This cradle carries the foot and, beneath it, the drive of an ankle trainer; 3,000 a year. It turns on two bushes in 15 mm seats on the ankle axis, outer faces 126 mm apart, under 35 N m, and is wiped with disinfectant. From that axis (x toeward, y to the link side, z up), its underside at z -93 takes a rail (M3, x 40.5 to 160.5 by 40, y -4.5; 3 mm pins at both ends, y -13.5), gear housing (M3, x 11.5/27.5, y 17.5/44.5; pins x 19.5), end block (M3, x 162.3, y 20/42; pins x 165.8, y 26.5/35.5), board posts (-7.5/-49.5, 35/-36, 82/-49.5, 167.5/-26.5) and cover (M3, x -26/182, y ±44); its +y side takes a guard (M3, x/z -62/-82, 42.5/-47, 92/-73). Two 50 mm straps hold a foot up to 265 mm long.

Sole and pivots have to be one stiff piece, because the drive pushes against both. I fold a U from 3.04 mm steel: a flat sole with two cheeks that rise to the ankle. A flat sole alone would see 35,000 / (126 x 3.04² / 6) = 180 MPa; the upturned cheeks bring that far down.

The blank is laser cut and folded at 3 mm radius. Bush seats and drive holes are made after folding, in one jig, so that bending errors do not reach them. Rail, cover and guard screws go into tapped holes. Housing and end block are screwed from above, with countersinks that keep the heads flush under the foot. Slots 53 mm long take the 50 mm straps, sloped at the instep and level at the forefoot. Cut edges are brushed round before powder coating, which then wipes clean.

CAD program (CadQuery, mm):

```python
"""Foot cradle. The drive hangs straight on its sole, where one jig places the dowels of rail and gear housing."""

from math import cos, radians, sin, sqrt
import cadquery as cq

TOE_UP, TOE_DOWN = 20, 35  # the 55 degree sweep
SHEET, BEND_R = 3.04, 3
LEAD_IN = 0.3  # chamfer on seats and bores
CRADLE_W = 126
SOLE = -93  # underside of the sole plate
HEEL, TOE = -68, 238
CHEEK = [(HEEL, SOLE, 0), (HEEL, -74, 3), (-37, -58.5, 18), (-23, -5, 0), (34, -5, 0), (66, -40, 20), (TOE, -72, 6), (TOE, SOLE, 0)]
FAR_CHEEK = [CHEEK[0], (HEEL, -78, 10), (-76, -57.5, 12), (-31, 0, 0), *CHEEK[4:]]  # its fuller heel closes the guard from behind
CHEEK_DISC_R = 37.5
SLOT_L, SLOT_W = 53, 4.5
INSTEP_SLOT = (55, -45, -48)  # x, z, angle
FOREFOOT_SLOT = (136, -78, 0)  # two thicknesses clear of the bend
HEEL_SLOT, HEEL_SLOT_L, HEEL_SLOT_W = (-27, -44.5, 76), 23, 3
PIVOT_SEAT_D = 15
CHEEK_OUT = CRADLE_W / 2
LEVER_R = 82
LEVER_LEAN = 20
COVER_SCREWS = [(x, y) for x in (-26, 182) for y in (-44, 44)]
GUARD_SCREWS = [(-62, -82), (42.5, -47), (92, -73)]
SCREW_Y = 31
NUT_FLANGE_T = 5
WHEEL_W = 8
HUB_REAR = 3.5
HUB_FRONT = 4.5
FRONT_BEARING = (8, 12.5, 22, 7)
REAR_BEARING = (8, 12.8, 24, 8)
HOUSING_X = -2.5
HOUSING_FLOOR = 4
WORM_X = REAR_BEARING[3] + HUB_REAR + WHEEL_W / 2  # this and the next three lengths are measured from the gear housing's heel end
WHEEL_ROOM_L = WORM_X + WHEEL_W / 2 + HUB_FRONT
SHOULDER_X = WHEEL_ROOM_L + FRONT_BEARING[3]
HOUSING_L = SHOULDER_X + HOUSING_FLOOR
HOUSING_HOLES_Y = 13.5
HOUSING_SCREWS, HOUSING_DOWELS = [[(x, side * HOUSING_HOLES_Y) for x in places for side in (-1, 1)] for places in ((14, 30), (22,))]
DOWEL_D = 3
DOWEL_FIT = 0.02
RAIL_X = 25.5
RAIL_Y = -4.5
RAIL_L = 150
RAIL_W = 15
RAIL_PITCH = 40
RAIL_HOLES = [RAIL_L / 2 + RAIL_PITCH * (k - 1.5) for k in range(4)]
RAIL_SCREWS = [(RAIL_X + x, RAIL_Y) for x in RAIL_HOLES]
RAIL_DOWELS = [(x, y - (RAIL_W + DOWEL_D) / 2) for x, y in RAIL_SCREWS[::3]]  # the rail's datum edge lies against them
BOSS_L = 27
CROSS_X = 10
CROSS_Z = -100
LINK_L = 107
BLOCK_SCREWS, BLOCK_DOWELS = [[(x, side * y) for side in (-1, 1)] for x, y in ((5, 11), (8.5, 4.5))]
NUT_SCREW_HEAD = 4
BOARD_X = -12
BOARD_Y = -22
STANDOFF_D = 4.2
BOARD_HOLES = [(4.5, 27.5), (47, 14), (94, 27.5), (179.5, 4.5)]


def lever_pin_at(toe_down):
    """The lever's eye, seen from the foot."""
    swing = radians(toe_down - LEVER_LEAN)
    return LEVER_R * sin(swing), -LEVER_R * cos(swing)


def slider_at(toe_down):
    """The slider's rear face along the sole."""
    x, z = lever_pin_at(toe_down)
    return x + sqrt(LINK_L**2 - (z - CROSS_Z) ** 2) - CROSS_X


SLIDER_REAR = slider_at(-TOE_UP)
SLIDER_FRONT = slider_at(TOE_DOWN)
OVERRUN = SLIDER_REAR - HOUSING_X - HOUSING_L
STOP_X = SLIDER_FRONT + OVERRUN + BOSS_L + NUT_FLANGE_T
STANDOFFS = [(BOARD_X + u, BOARD_Y - v) for u, v in BOARD_HOLES]
HOUSING_FEET, HOUSING_PINS = [[(HOUSING_X + x, SCREW_Y + y) for x, y in places] for places in (HOUSING_SCREWS, HOUSING_DOWELS)]
BLOCK_X = STOP_X + NUT_SCREW_HEAD
BLOCK_FEET, BLOCK_PINS = [[(BLOCK_X + x, SCREW_Y + y) for x, y in places] for places in (BLOCK_SCREWS, BLOCK_DOWELS)]
DOWELS = HOUSING_PINS + RAIL_DOWELS + BLOCK_PINS


def outline(corners):
    """A face through corners (u, v, radius)."""
    points = [c[:2] for c in corners]
    sketch = cq.Sketch().polygon([*points, points[0]])
    for u, v, radius in corners:
        if radius:
            sketch = sketch.vertices(cq.selectors.NearestToPointSelector((u, v, 0))).fillet(radius).reset()
    return sketch


def cradle_cheek(corners, width):
    disc = cq.Workplane("XZ").circle(CHEEK_DISC_R).extrude(width)
    return cq.Workplane("XZ").placeSketch(outline(corners)).extrude(width).union(disc)


SUNK_D = 6.8  # countersink for ISO 10642 M3

cheeks = cradle_cheek(CHEEK, CRADLE_W).union(cradle_cheek(FAR_CHEEK, -CRADLE_W))

slots = cq.Sketch()
for x, z, angle in (INSTEP_SLOT, FOREFOOT_SLOT):
    slots = slots.push([(x, z)]).rect(SLOT_L, SLOT_W, angle).reset()
slots = slots.vertices().fillet(1.5).reset()
slots = slots.push([HEEL_SLOT[:2]]).slot(HEEL_SLOT_L - HEEL_SLOT_W, HEEL_SLOT_W, HEEL_SLOT[2]).reset()

part = (
    cq.Workplane("XY", origin=(0, 0, SOLE))
    .box(2 * (TOE + 10), CRADLE_W, 400, centered=(True, True, False))
    .edges("|X and <Z")
    .fillet(BEND_R + SHEET)
    .faces("<X or >X or >Z")
    .shell(-SHEET)
    .intersect(cheeks)
    .cut(cq.Workplane("XZ").placeSketch(slots).extrude(CRADLE_W, both=True))
)

for plane, y in (("XZ", -CHEEK_OUT), ("ZX", CHEEK_OUT)):
    part = (
        part.copyWorkplane(cq.Workplane(plane, origin=(0, y, 0)))
        .pushPoints([(0, 0)])
        .cskHole(PIVOT_SEAT_D, PIVOT_SEAT_D + 2 * LEAD_IN, 90, SHEET)
    )
part = (
    part.copyWorkplane(cq.Workplane("ZX", origin=(0, CHEEK_OUT, 0)))
    .pushPoints([(z, x) for x, z in GUARD_SCREWS])  # tapped M3
    .hole(3, SHEET)
)

part = part.copyWorkplane(cq.Workplane("XY", origin=(0, 0, SOLE + SHEET)))
for d, places in ((3, COVER_SCREWS + RAIL_SCREWS), (DOWEL_D - DOWEL_FIT, DOWELS), (STANDOFF_D, STANDOFFS)):  # tapped M3, reamed, and clinch holes
    part = part.pushPoints(places).hole(d, SHEET)
part = part.pushPoints(HOUSING_FEET + BLOCK_FEET).cskHole(3.4, SUNK_D, 90, SHEET)

result = part
```
